A robot arm's base drive needs a foot under it that also houses two circuit boards. z = 0 is the drive housing's lower end, z up; angles start at its lead port.

- Housing above: 74 mm outside, bore 57 H7 and 7.5 deep, six M4 threads on a 65 mm circle, the first at 30°.
- Plugs enter above z = 2.7: 14 wide at 0°, 8 wide at 60°.
- Mounting plate below: top at z = −22, a 30 mm hole for the leads, six countersunk M4 holes in line with the threads.
- Driver board: 42 diameter, underside at z = 2.7, M2 holes on a 35 mm circle at 90° and 270°.
- Controller board: same outline and holes, plugs facing down, with 10 mm of room under it. A lead joins the two boards.

The arm tilts or twists the foot with up to 42 N m. Damp greenhouse; 20 a year.

Between housing and plate there are 22 mm, and both boards must sit inside without weakening the path of the load. I make the foot a 74 mm drum of 6061, turned from both ends and anodised.

Six M4 screws run from the plate right through the foot into the housing, so they clamp all three. In tilt the worst one carries 4 × 42 / (6 × 0.065) = 430 N, which is light for M4. Their 4.5 mm holes stand in a wall from 56 to 74 mm diameter, with 2.25 mm on either side.

A floor 8.7 mm thick crosses the drum. The driver board lies on top, at z = 2.7, and the controller board hangs below at z = −6, with 14 mm under it. Both use the same two M2 threads, tapped through, from opposite sides. A 30 mm hole in the floor passes the lead between them.

The spigot on top, 56.97 mm and notched for the plugs, centres the drive. It is 7 mm high in a bore 7.5 mm deep. A spigot as high as the bore is deep, with ±0.2 mm on each, can touch bottom while the faces at z = 0 are still up to 0.4 mm apart, and the screws then pull on its thin edge instead of clamping the rims. At 7 mm at least 0.1 mm stays free.

The part in build123d (millimetres):

```python
"""Foot. The base drive's rear cap; the arm's controller board hangs inside it."""

import math
from types import SimpleNamespace
from build123d import *

PROUD = 1
LIP = 3.5
BEARING_WIDE = 5
GEAR_FRONT = LIP + BEARING_WIDE
GEAR_MODULE = 0.4
GEAR_SCREW, GEAR_RIM, RUN_OUT, TIP_ROOM = 6, 1.1, 0.5, 0.3  # its radial screws; under each, from the teeth's roots outward: solid rim, the thread's run-out, spare thread
MOTOR_PLATE = 2
SPIGOT = 7.5  # depth of the housing's bore for it
SPIGOT_GAP = 0.5  # the spigot ends so far short of the bore's floor, so that the faces at z = 0 meet first
SCREW_RING = 3.4
LEDGE = 4.8
LEDGE_BORE = 30
BOARD_HOLES = 35
PHASE_PLUG = (19.5, 60)
MAGNET_HIGH = 2.5
MAGNET_BACK = 0.2
BUS_NOTCH, PHASE_NOTCH = 14, 8  # in a cap's spigot, in front of the board's sockets; the housing's port is as wide, and passes the plug
CAP_PLAY = 0.03
RING_PLATE = 4


def module_size(**s):
    """A module's sizes, with the depths that follow from them; its stages, from the output back, are (sun's teeth, planets, face width)."""
    s = SimpleNamespace(**s)
    s.ratio = round(math.prod(1 + s.ring_teeth / sun for sun, _, _ in s.stages))
    s.gear_back = GEAR_FRONT + s.gear_long
    s.gear_floor = GEAR_MODULE * (s.ring_teeth / 2 + 1.25) + GEAR_RIM  # the radius at which the ring gear's radial holes end
    s.gear_screw_head = s.gear_floor + RUN_OUT + TIP_ROOM + GEAR_SCREW
    s.stack_front = s.gear_back + MOTOR_PLATE + 1 + s.overhang
    s.cap_front = s.stack_front + s.stack + s.overhang + 1
    s.long = s.cap_front + SPIGOT
    s.hub_back = s.cap_front + MAGNET_BACK - MAGNET_HIGH
    s.rotor_front, s.rotor_back = s.stack_front - s.overhang + 2, s.cap_front - 3
    s.head, s.seal, s.cap = s.bearing_bore + 3, s.bearing - 3, s.stator + 1
    s.half = (s.long - PROUD + RING_PLATE) / 2  # half the width of a drive that lies across the arm, with its mounting plate
    s.face = s.half - RING_PLATE + PROUD  # its output face, from the arm's middle plane
    return s


LARGE = module_size(name="large", gearing="large", ring_teeth=112, stages=((24, 4, 5.5), (14, 3, 2.2)), ports=(0,), plate_angles=(0,), cap_angles=range(45, 360, 90),
                    d=63, bearing_bore=35, bearing=46, out_pcd=27, out_count=6, mount_pcd=55, gear=54, gear_bore=42, gear_long=13, gear_screw_at=18,
                    stator=56, stack=14, overhang=3.5, air_gap=41, rotor_bore=32, cap_bore=50, torque=0.6, peak=0.92, ohms=0.5, lead=1.5, copper=0.5)
FOOT_THICK = 8
FOOT_HIGH = 30
FOOT_ROOM = 56
FOOT_LEDGE = 6
BASE_D = 74
BASE_PCD = 65
PITCH = {2: 0.4, 2.5: 0.45, 3: 0.5, 4: 0.7, 5: 0.8, 6: 1, 8: 1.25}
TAP_DRILL = {2: 1.6, 2.5: 2.05, 3: 2.5, 4: 3.3, 5: 4.2, 6: 5, 8: 6.8}
CLEAR = {2: 2.4, 2.5: 2.9, 3: 3.4, 4: 4.5, 5: 5.5, 6: 6.6, 8: 9}
HEAD = {2: 3.8, 2.5: 4.5, 3: 5.5, 4: 7, 5: 8.5, 6: 10, 8: 13}
SINK, POINT = 2.24, 0.3  # a countersunk head across, a drill's point deep, in diameters
REAM_ROOM = 0.6  # a blind hole is drilled so much deeper than it is reamed
FLIP, ALONG = Rot(180, 0, 0), Rot(0, 90, 0)


def polar(r, angle):
    return r * math.cos(math.radians(angle)), r * math.sin(math.radians(angle))


def circle_of(pcd, count, start, z, centre=(0, 0), down=False):
    """Places on a bolt circle."""
    return [Pos(*centre) * Pos(*polar(pcd / 2, start + 360 * k / count), z) * (FLIP if down else Pos()) for k in range(count)]


def radial(r, z, angles=(45, 135, 225, 315)):
    """Places round a drum, facing outward."""
    return [Rot(0, 0, a) * Pos(r, 0, z) * ALONG for a in angles]


def half_section(*corners):
    """The half section of a turned piece from corners (r, z) or (r, z, chamfer)."""
    points = []
    for before, here, after in zip(corners[-1:] + corners[:-1], corners, corners[1:] + corners[:1]):
        at = Vector(*here[:2])
        points += [at + (Vector(*n[:2]) - at).normalized() * here[2] for n in (before, after)] if len(here) > 2 else [at]
    return Plane.XZ * Face(Wire.make_polygon(points))


def drill(part, places, d, depth, through=True, tap=0, thread=0, sink=0, bore=0, bore_depth=0, ream=False):
    """Cuts a hole at each place, along its -z, and enters it in the piece's hole table."""
    mouth = (tap or d) / 2
    if sink:
        side = [(sink / 2 + 0.5, 0.5), (mouth, mouth - sink / 2)]
    elif bore:
        side = [(bore / 2, 0.5), (bore / 2, -bore_depth), (mouth, -bore_depth)]
    else:
        side = [(mouth, 0.5)]
    if through:
        side += [(mouth, -depth - 0.5), (0, -depth - 0.5)]
    elif ream:
        side += [(mouth, -depth), (mouth - 0.1, -depth), (mouth - 0.1, -depth - REAM_ROOM), (0, -depth - REAM_ROOM - 0.18 * d)]
    else:
        side += [(mouth, -thread), (d / 2, -thread)] * bool(tap) + [(d / 2, -depth), (0, -depth - POINT * d)]
    cutter = Solid.revolve(half_section((0, 0.5), *side), 360, Axis.Z)
    if not hasattr(part, "holes"):
        part.holes, part.undrilled = [], part.part
    part.holes += [SimpleNamespace(place=p, d=d, depth=depth, through=through, tap=tap, thread=thread, sink=sink, bore=bore, bore_depth=bore_depth, ream=ream) for p in places]
    add([p * cutter for p in places], mode=Mode.SUBTRACT)


def tapped(part, places, m, depth, through=False):
    drill(part, places, TAP_DRILL[m], depth if through else depth + 2 * PITCH[m], through, tap=m, thread=depth)


def cleared(part, places, m, depth, sunk=False, bored=0):
    drill(part, places, CLEAR[m], depth, sink=SINK * m * sunk, bore=(HEAD[m] + 0.5) * bool(bored), bore_depth=bored)


def done(part):
    """The finished piece, with its hole table and its shape before drilling."""
    piece = part.part
    piece.holes, piece.undrilled = part.holes, part.undrilled
    return piece


def base_screws(z):
    return circle_of(BASE_PCD, 6, 30, z, down=True)


def board_holes(z, down=False):
    return circle_of(BOARD_HOLES, 2, 90, z, down=down)


def cap_spigot(s):
    """The part that all rear caps share, from the ledge of the driver board round to the housing's end, which is z = 0."""
    return (LEDGE_BORE / 2, SPIGOT - LEDGE), (s.cap_bore / 2, SPIGOT - LEDGE), (s.cap_bore / 2, SPIGOT - SPIGOT_GAP), ((s.cap - CAP_PLAY) / 2, SPIGOT - SPIGOT_GAP, 0.3), ((s.cap - CAP_PLAY) / 2, 0)


def drill_cap(part, s, ports, board_depth=0, screwed=True):
    """Notches through which the plugs slide into the board from outside, and the threads for board and housing."""
    r = (s.cap - CAP_PLAY) / 2
    for angle, wide in [(a, BUS_NOTCH) for a in ports] + [(PHASE_PLUG[1], PHASE_NOTCH)]:
        add(Rot(0, 0, angle) * Pos(0, -wide / 2, SPIGOT - LEDGE) * Solid.make_box(s.d, wide, SPIGOT), mode=Mode.SUBTRACT)
    tapped(part, board_holes(SPIGOT - LEDGE), 2, board_depth or 3.5, through=bool(board_depth))
    if screwed:
        tapped(part, radial(r, SPIGOT - SCREW_RING, s.cap_angles), 2.5, r - s.cap_bore / 2, through=True)


r, low = BASE_D / 2, FOOT_THICK - FOOT_HIGH
with BuildPart() as part:
    revolve(half_section(*cap_spigot(LARGE), (r, 0, 0.3), (r, low, 0.5), (FOOT_ROOM / 2, low, 0.5), (FOOT_ROOM / 2, -FOOT_LEDGE), (LEDGE_BORE / 2, -FOOT_LEDGE)), Axis.Z)
    drill_cap(part, LARGE, (0,), SPIGOT - LEDGE + FOOT_LEDGE, screwed=False)
    cleared(part, base_screws(low), 4, -low)

result = done(part)
```
